Ten 18650 cells, 18.4 × 65 mm each, power a worn exoskeleton and slide into its back as one pack, 200 packs a year. The dock is an opening 156.8 wide and 44.8 high. Taking the centre of the lid's underside as datum, the dock's mouth lies 3 deep and its floor 63, and a two-blade socket with a 22 × 8 mm body sits at the pack's far end, 45 to the right as one faces the lid and 10 up, held by two screws 34 apart. The dock has a key groove along its upper wall, 28 to the same side. From each side a spring-loaded bolt, 12 wide, reaches in to about 75 mm from the middle, between some 2 and 6 mm below the lid's underside. It can draw back 5.5 mm. The lid has four hollow bosses, 5.1 across and 8 deep, at ±73 and ±16. A gloved user must be able to push the pack home in one move, and only the right way round.

Two cells end to end are 130 mm long, and three layers of them, at a pitch of 19.4 mm, 57 mm deep, so a case of 156 × 44 × 62 mm with 1.8 mm walls holds five such rows. The third layer has only one row, and the socket takes the space beside it.

For one-push closing, each side has a ramp 14 mm wide over the first 30 mm. It drives the bolt back until it drops into a pocket 4.5 mm deep. Pocket and ramp have their own walls inside, so the cells stay closed off. An off-centre rib, 3 mm wide, runs in the dock's groove and stops a reversed pack.

The lid's screws come from the far end through long wells in four corner posts, so none shows once the pack is in. In a mould, the pockets' inner walls would need lifters, since they overhang the inside by 4.5 mm, and the wells would need core pins 51 mm long. Powder-printed PA12 gives them without tools at 200 a year.

The model, in CadQuery:

```python
"""Battery case. The origin is the middle of its open end, under the lid; z points out of the dock, and y up."""

import cadquery as cq

CASE = (156, 44, 62)
CASE_WALL = 1.8
CASE_SCREWS, PLUG_AT, PLUG_EARS, PLUG_BODY = [(x, y) for x in (-73, 73) for y in (-16, 16)], (45, 10), [(-17, 0), (17, 0)], (22, 8)
KEY_RIB, CATCH, CATCH_RAMP = (28, 3, 2.5), (4.5, 6.4, 14), 30  # rib: x, width, height; a latch's pocket: depth, length, width; the ramp that leads to it


def rod(d, low, high, at):
    """Cylinders from low to high."""
    return cq.Workplane("XY", origin=(0, 0, low)).pushPoints(at).circle(d / 2).extrude(high - low)


def slab(xs, ys, zs):
    """A block between the given sizes."""
    (x0, x1), (y0, y1), (z0, z1) = sorted(xs), sorted(ys), sorted(zs)
    return cq.Workplane("XY").box(x1 - x0, y1 - y0, z1 - z0, centered=False).translate((x0, y0, z0))


def rounded(wide, high, corner, low, top, at=(0, 0)):
    """A block from low to top, with its upright edges rounded."""
    return (
        cq.Workplane("XY", origin=(*at, low))
        .box(wide, high, top - low, centered=(True, True, False))
        .edges("|Z")
        .fillet(corner)
    )


LID_BOSS = 8
SOCKET_SEAT = 6.5
PLUG_SCREWS = [(PLUG_AT[0] + x, PLUG_AT[1] + y) for x, y in PLUG_EARS]

(wide, high, deep), (catch, ledge, track), (rib_x, rib_wide, rib_high) = CASE, CATCH, KEY_RIB


def ramp(way, inset, low, half_width):
    outside = wide / 2 - inset
    return (
        cq.Workplane("XZ")
        .polyline([
            (way * outside, CATCH_RAMP - deep),
            (way * outside, low - deep),
            (way * (outside - catch), low - deep),
        ])
        .close()
        .extrude(half_width, both=True)
    )


case = (
    rounded(wide, high, 3, -deep, 0)
    .faces("<Z")
    .edges()
    .chamfer(1.5)
    .cut(rounded(wide - 2 * CASE_WALL, high - 2 * CASE_WALL, 1.2, CASE_WALL - deep, 0))
    .union(rod(8, 1.5 - deep, 0, CASE_SCREWS))
    .cut(rod(5.9, -LID_BOSS, 0, CASE_SCREWS))
    .cut(rod(2.5, -deep, 0, CASE_SCREWS))
    .cut(rod(5, -deep, -LID_BOSS - 3, CASE_SCREWS))
)

for way in (-1, 1):  # a long ramp pushes each latch back, and it drops into its pocket
    case = (
        case
        .union(ramp(way, CASE_WALL, CASE_WALL, track / 2 + CASE_WALL))
        .cut(ramp(way, 0, 0, track / 2))
        .union(slab((way * (wide / 2 - catch - CASE_WALL), way * (wide / 2 - 1)), (-track / 2 - CASE_WALL, track / 2 + CASE_WALL), (-ledge - 3, 0)))
        .cut(slab((way * (wide / 2 - catch), way * wide), (-track / 2, track / 2), (-ledge, 0)))
    )

case = (
    case
    .union(slab((rib_x - rib_wide / 2, rib_x + rib_wide / 2), (high / 2, high / 2 + rib_high), (1.5 - deep, 0)))  # keeps it out of the dock the wrong way round
    .union(rod(5.5, 1 - deep, SOCKET_SEAT - deep, PLUG_SCREWS))
    .cut(rod(1.7, 1.2 - deep, SOCKET_SEAT - deep, PLUG_SCREWS))
    .cut(rounded(PLUG_BODY[0] + 0.4, PLUG_BODY[1] + 0.4, 1, -deep, CASE_WALL - deep, PLUG_AT))
)

result = case
```
